An air cylinder's end brake is set by a needle that throttles the escaping air. Design that needle; we use 100,000 a year.

All heights are from the edge of its seat, a 1.8 mm orifice. Above the seat is a 3.5 mm chamber, where air arrives at up to 65 bar. An M4 x 0.5 thread runs from 2.3 to 7.4 mm. A step follows, 5.8 mm across, and from 7.9 mm a reamed 6 mm bore, which starts to flare at 11.2 mm. A fixed plate with a 4.3 mm hole lies across the bore from 11.8 to 12.6 mm, and the cover's outer face is at 13.2 mm.

The user turns the needle with a screwdriver, two turns from shut to fully open. It must not leak, drift, come out or stand proud of the face.

Free-cutting brass C360 suits a small part turned and parted off in one chucking; only the screwdriver slot is milled afterwards.

The cone leans 15° to the axis and meets the orifice's edge halfway along. One millimetre of lift opens about 1.3 mm². The 5.9 mm head stops 1 mm short of the plate when the needle is shut, which is two turns of the 0.5 mm pitch. The cone seats with the head 0.1 mm off the step; a 0.4 mm chamfer adds room for tolerances.

The head's groove takes a 4.2 x 1 mm O-ring, squeezed by 20%. That seals, and its friction holds the setting. From shut to open the groove moves from 8.7–10.1 to 9.7–11.1 mm, always in the plain bore. At 65 bar the air pushes with 184 N, which the thread carries.

A 4 mm stem with a 1 mm slot passes through the plate and ends 0.1 mm below the face when open.

The model, in FreeCAD:

```python
"""Needle."""

from math import radians, tan

import FreeCAD as App
import Part
from FreeCAD import Vector

BREAK = 0.3
ORIFICE_D = 1.8
SEAT_X = 9
NEEDLE_THREAD_X = 11.3
RETAINER_X = 20.8
NEEDLE_D, NEEDLE_PITCH, NEEDLE_TURNS, NEEDLE_BORE = 4, 0.5, 2, 6  # M4x0.5
CONE_ANGLE, CONE_HALF, NEEDLE_RELIEF_D, NEEDLE_RELIEF_W = 15, 1.2, 3.2, 1
THREAD_START = NEEDLE_THREAD_X + 2.5 * NEEDLE_PITCH - SEAT_X  # with its chamfer, 3 pitches above the tap's tip when the cone seats
TIP_D, SHANK_D = (ORIFICE_D + way * 2 * CONE_HALF * tan(radians(CONE_ANGLE)) for way in (-1, 1))
HEAD_D, HEAD_L, STEM_L, DRIVE_W, DRIVE_DEPTH = NEEDLE_BORE - 0.1, 2.8, 1.3, 1, 1
HEAD_CHAMFER = 0.4  # lets the cone seat before the head bottoms
HEAD_TOP = RETAINER_X - SEAT_X - NEEDLE_TURNS * NEEDLE_PITCH
NEEDLE_ROOT_D = 4.4
NEEDLE_GLAND_W = 1.4

under_head = HEAD_TOP - HEAD_L
gland = HEAD_TOP - (HEAD_L + NEEDLE_GLAND_W) / 2
profile = [
    (0, -CONE_HALF),
    (TIP_D / 2, -CONE_HALF),
    (SHANK_D / 2, CONE_HALF),
    (SHANK_D / 2, THREAD_START),
    (NEEDLE_D / 2 - BREAK, THREAD_START),
    (NEEDLE_D / 2, THREAD_START + BREAK),
    (NEEDLE_D / 2, under_head - NEEDLE_RELIEF_W),
    (NEEDLE_RELIEF_D / 2, under_head - NEEDLE_RELIEF_W),
    (NEEDLE_RELIEF_D / 2, under_head),
    (HEAD_D / 2 - HEAD_CHAMFER, under_head),
    (HEAD_D / 2, under_head + HEAD_CHAMFER),
    (HEAD_D / 2, gland),
    (NEEDLE_ROOT_D / 2, gland),
    (NEEDLE_ROOT_D / 2, gland + NEEDLE_GLAND_W),
    (HEAD_D / 2, gland + NEEDLE_GLAND_W),
    (HEAD_D / 2, HEAD_TOP),
    (NEEDLE_D / 2, HEAD_TOP),
    (NEEDLE_D / 2, HEAD_TOP + STEM_L),
    (0, HEAD_TOP + STEM_L),
]
outline = Part.makePolygon([Vector(x, 0, z) for x, z in profile + profile[:1]])
needle = Part.Face(outline).revolve(Vector(0, 0, 0), Vector(0, 0, 1), 360)

drive = Part.makeBox(
    HEAD_D, DRIVE_W, DRIVE_DEPTH,
    Vector(-HEAD_D / 2, -DRIVE_W / 2, HEAD_TOP + STEM_L - DRIVE_DEPTH),
)

result = needle.cut(drive)
Part.show(result)
```
